We need the upper part of the stand for a benchtop liquid aspirator. It steadies the collecting bottle and carries the air line's feed-through.

Measure from the floor plate's front edge, its centreline and the bench. The floor is 2 mm stainless, 170 mm wide at both ends. Its front lip ends 19 mm up. Its top face, 11 mm up, runs back to 255 mm.

The bottle, 155 mm across, stands on the floor with its centre 93 mm back. It lifts straight out, and its level must show in front. A 96 x 42 mm label goes below it, centred 49 mm up.

The G1/4 feed-through (13.16 mm) stands upright 63 mm to the right and 233 mm back, its shoulder 209 mm up. The regulator behind the bottle reaches 123 mm up, and its hose leaves to the right.

Bench space is 250 mm wide by 300 mm deep. Mass: 1.5 kg at most. It is wiped with ethanol. We build 3,000 a year.

Hood, top and back are one strip of stainless 304, laser cut, so 3,000 a year need no press tool. The sides stay open: roll and brake can reach the strip, and the regulator's hose can leave.

The hood is a rolled quarter of 190 mm outside radius. It starts upright on the floor's lip at 19 mm and ends level at 209 mm. One bend of 2 mm inside radius turns the top into the back. Both ends are welded to the floor, and the stand is powder coated.

The opening is a 159 mm circle from above and clears the bottle by at least 1 mm. Its edge lies about 87 mm up in front, where the level shows, and 207 mm up behind, where it steadies the bottle. Beside it the hood swells to 206 mm and leaves 23 mm of sheet; a straight 170 mm strip would leave 5.5 mm.

At 2 mm the part weighs 75,000 mm² × 2 mm × 0.008 g/mm³ = 1.2 kg. At 3 mm it would weigh 1.8 kg, over the limit.

The part in CadQuery (millimetres):

```python
"""Stand."""

from math import asin, cos, pi, sin, sqrt
import cadquery as cq

SHEET, BEND_R = 2, 2
FOOT_H, STAND_TOP, STAND_D, STAND_W = 9, 209, 255, 170
HOOD_R, HOOD_W = 190, 206                                   # the rolled quarter, widest at its middle
HOOD_Z, HOOD_MID = STAND_TOP - HOOD_R, HOOD_R - SHEET / 2
FLOOR = FOOT_H + SHEET
OPENING_D, BOTTLE_Y = 159, 93
G14_HOLE = 13.5
ELBOW_X = 48
VALVE_X = 15


def on_hood(x, angle, radius):
    return cq.Vector(x, HOOD_R - radius * cos(angle), HOOD_Z + radius * sin(angle))


def hood_edge(angle):
    """Half the hood's width: from above its edges swell in a bow round the bottle."""
    return STAND_W / 2 + 2 * (HOOD_W - STAND_W) * cos(angle) * (1 - cos(angle))


def opening(count):
    """(x, angle on the hood) round the opening, which is a circle from above."""
    turns = [2 * pi * i / count for i in range(count)]
    reach = [HOOD_R - BOTTLE_Y + OPENING_D / 2 * cos(t) for t in turns]
    return [(OPENING_D / 2 * sin(t), pi / 2 - asin(y / HOOD_MID)) for t, y in zip(turns, reach)]


FEED_AT = (VALVE_X + ELBOW_X, 233)

inner_r = HOOD_R - SHEET
hood = (
    cq.Workplane("YZ", origin=(0, HOOD_R, HOOD_Z))
    .moveTo(-HOOD_R, 0)
    .threePointArc((-HOOD_R * sqrt(0.5), HOOD_R * sqrt(0.5)), (0, HOOD_R))
    .lineTo(0, inner_r)
    .threePointArc((-inner_r * sqrt(0.5), inner_r * sqrt(0.5)), (-inner_r, 0))
    .close()
    .extrude(HOOD_W, both=True)
)
radii = (HOOD_MID - SHEET, HOOD_MID + SHEET)
for side in (-1, 1):                                # bulged edges and opening, cut square to the sheet
    angles = [pi / 2 * i / 16 for i in range(-1, 18)]
    rims = [cq.Edge.makeSpline([on_hood(side * hood_edge(a), a, r) for a in angles]) for r in radii]
    waste = cq.Solid.extrudeLinear(cq.Face.makeRuledSurface(*rims), cq.Vector(side * HOOD_W, 0, 0))
    hood = hood.cut(cq.Workplane(obj=waste))
rings = [
    cq.Wire.assembleEdges([cq.Edge.makeSpline([on_hood(x, a, r) for x, a in opening(48)], periodic=True)])
    for r in radii
]
hood = hood.cut(cq.Workplane(obj=cq.Solid.makeLoft(rings, True)))

bend_outer = BEND_R + SHEET
stand = (
    cq.Workplane("YZ")
    .moveTo(HOOD_R, STAND_TOP)
    .lineTo(STAND_D - bend_outer, STAND_TOP)
    .tangentArcPoint((bend_outer, -bend_outer))
    .lineTo(STAND_D, FLOOR)
    .lineTo(STAND_D - SHEET, FLOOR)
    .lineTo(STAND_D - SHEET, STAND_TOP - bend_outer)
    .tangentArcPoint((-BEND_R, BEND_R))
    .lineTo(HOOD_R, STAND_TOP - SHEET)
    .close()
    .extrude(STAND_W / 2, both=True)
    .union(hood)
    .cut(cq.Workplane("XY", origin=(*FEED_AT, STAND_TOP)).circle(G14_HOLE / 2).extrude(-SHEET))
)

result = stand
```
